A robot's cast base is open underneath, and a flat steel plate closes it. This part seals the joint against floor water and dust.

- The plate is 452 mm across and 3 mm thick. It lies in a round recess 454 mm across and 10 mm deep.
- The opening it covers is 420 mm across.
- Eight M6 screws on a 436 mm circle, evenly spaced, hold the plate. Their heads and washers stand 4.3 mm below it and must stay off the floor, so the squeezed seal may take 2.5 mm at most.
- The cast face is milled. Coolant from outside and gear grease from inside may reach the seal.
- It must come off and go back when the base is opened.
- 300 a year.

The joint is flat and only 16 mm wide, so a flat ring does the work. I cut it by laser from 2 mm NBR sheet, which stands grease and coolant. A mould would be wasted on a plain ring at 300 a year.

The ring is 452 mm outside, like the plate, and 420 mm inside, so it uses the whole land and leaves the opening free. Twenty-four 6.6 mm holes, 15° apart, pass the M6 screws and leave 4.7 mm of rubber on each side. The screws also hold the ring in place, so no glue is needed and it lifts off with the plate.

Tightened to 1.6 mm at the screws, the sheet is squeezed there by a fifth. Plate, seal and screw heads then take 1.6 + 3 + 4.3 = 8.9 mm of the 10 mm recess.

With only the eight screws, the ring wouldn't seal between them. To squeeze this rubber by a fifth takes at least 1 MPa, or 16 N on each millimetre of the rim. Over the 171 mm from screw to screw, that would bow the 3 mm plate by some 2 mm, and the whole squeeze is only 0.4 mm. So the ring has 24 holes, 57 mm apart. The bow falls with the cube of the pitch, so it is then under 0.1 mm, which leaves 0.3 mm of squeeze midway.

Every third hole is one of the eight. I ask the designers of the plate and the base for the other sixteen on the same circle: 6.6 mm holes in the plate and M6 threads in the base, with a screw and washer for each. The ring seals all round only once both have them. The price is sixteen more screws to undo when the base is opened.

CAD program (CadQuery, mm):

```python
"""Floor gasket."""

import cadquery as cq

GASKET_SHEET = 2
M6_CLEAR = 6.6

DRUM_BORE = 420
FLOOR_D = 452
FLOOR_SCREWS = (436 / 2, 22.5, 360, 24)  # so close that the thin plate squeezes the ring between them too

result = (
    cq.Workplane("XY")
    .circle(FLOOR_D / 2)
    .circle(DRUM_BORE / 2)
    .polarArray(*FLOOR_SCREWS)
    .circle(M6_CLEAR / 2)
    .extrude(GASKET_SHEET)
)
```
